Needed: 150 a year of the hidden counterpart to a clamp. On a body-worn frame, a block is clamped to the rear of a 4 mm plate by two M6 x 20 screws. They pass through an arc slot, and nobody can reach the far side with a spanner once the frame is closed.

- The screws are 54 mm apart. Between screw head and plate lie a 1.6 mm washer and 8 mm of block.
- The slot is 6.4 mm wide, with a radius of 103.6 mm; the screws move along it by 12° each way and take this part with them.
- The space on the far side is 21 mm deep.
- Each screw is drawn to about 5 kN, which takes some 6 N m.
- The part must not spin when one screw is turned.
- Damp and dust reach it.

Two loose nuts would spin, so both threads go in one bar, and each screw stops it from turning about the other. I cut it from 6 mm mild steel on the laser, tap it M6 and zinc plate it. Steel holds a 5 kN screw in a thread one diameter long.

The thickness also suits the screw: 20 - 1.6 - 8 - 4 leaves 6.4 mm, so the thread is filled and the tip stands out by only 0.4 mm. The ends are 13 mm high and cover the slot's edges by 3.3 mm on each side. Between them the bar narrows to 6 mm, where it only has to stop the spin. If all 6 N m reached it, the far screw would push back with 6 / 0.054 = 111 N, and the waist's end, 42 mm away, would see about 130 MPa. S235 takes that.

The part in OpenSCAD (millimetres):

```openscad
// Tilt bar.

$fn = 96;

TILT_SCREWS = 27;
TILT_BAR = 6;

span = 2 * TILT_SCREWS;
size = 6;
thick = TILT_BAR;
eps = 0.01;

function unit(v) = v / norm(v);
function xy(corner) = [corner[0], corner[1]];

// The arc that rounds a corner (x, y, radius) between its neighbours.
function corner_arc(before, corner, after) =
    let (
        p = xy(corner),
        r = corner[2],
        u = unit(xy(before) - p),
        v = unit(xy(after) - p),
        half = acos(u * v) / 2,
        centre = p + unit(u + v) * r / sin(half),
        start = p + u * r / tan(half) - centre,
        from = atan2(start[1], start[0]),
        sweep = sign(cross(v, u)) * (180 - 2 * half),
        steps = ceil($fn * abs(sweep) / 360)
    )
    [for (i = [0:steps]) centre + r * [cos(from + sweep * i / steps), sin(from + sweep * i / steps)]];

// A face through corners (x, y, radius).
module rounded(corners) {
    n = len(corners);
    polygon([
        for (i = [0:n - 1])
            each corner_arc(corners[(i + n - 1) % n], corners[i], corners[(i + 1) % n])
    ]);
}

// A face from the corners of its half at positive X, mirrored to the other side.
module symmetric(side) {
    rounded(concat(side, [
        for (i = [len(side) - 1:-1:0]) [-side[i][0], side[i][1], side[i][2]]
    ]));
}

difference() {
    linear_extrude(thick)
        symmetric([
            [span / 2 - 2 * size, -thick / 2, 4],
            [span / 2 - size, -size - 0.5, 3],
            [span / 2 + size + 0.5, -size - 0.5, size],
            [span / 2 + size + 0.5, size + 0.5, size],
            [span / 2 - size, size + 0.5, 3],
            [span / 2 - 2 * size, thick / 2, 4]
        ]);
    for (x = [-span / 2, span / 2])
        translate([x, 0, -eps])
            cylinder(h = thick + 2 * eps, r = size / 2);
}
```
